Each wall printer needs a plate that shows its supply, power, serial number and maker's address, legible for the machine's life and when wiped clean of ink. It goes on a flat, powder-coated cabinet wall of 1.2 mm steel, on a clear area 72 mm wide and about 300 mm high. Live parts sit behind that wall, so it must not be drilled. We need 300 a year.

The wall can't be drilled, so the plate has no holes and is glued on. That asks for a flat, light piece with a large back. At 52 x 220 mm it has 114 cm² to glue, and it leaves 10 mm of wall on each side.

I take 5052 sheet, 0.5 mm thick. It lies flat on the wall and gives a cleaning rag almost no edge to catch. The corners have a 3 mm radius, because a sharp corner is where a glued plate starts to lift. Clear anodising gives a hard face, but it doesn't protect text printed on top of it: a solvent that takes off UV ink can take that off too. The part as drawn is a blank without text. Before it is made, the order must add the text, printed in black into the open pores of the anodising, which is then sealed, so that it stands wiping. The outline is one short laser cut, with no tool to pay for at this number.

The part in CadQuery (millimetres):

```python
"""Rating plate."""

import cadquery as cq

result = cq.Workplane("XY").rect(52, 220).extrude(0.5).edges("|Z").fillet(3)
```
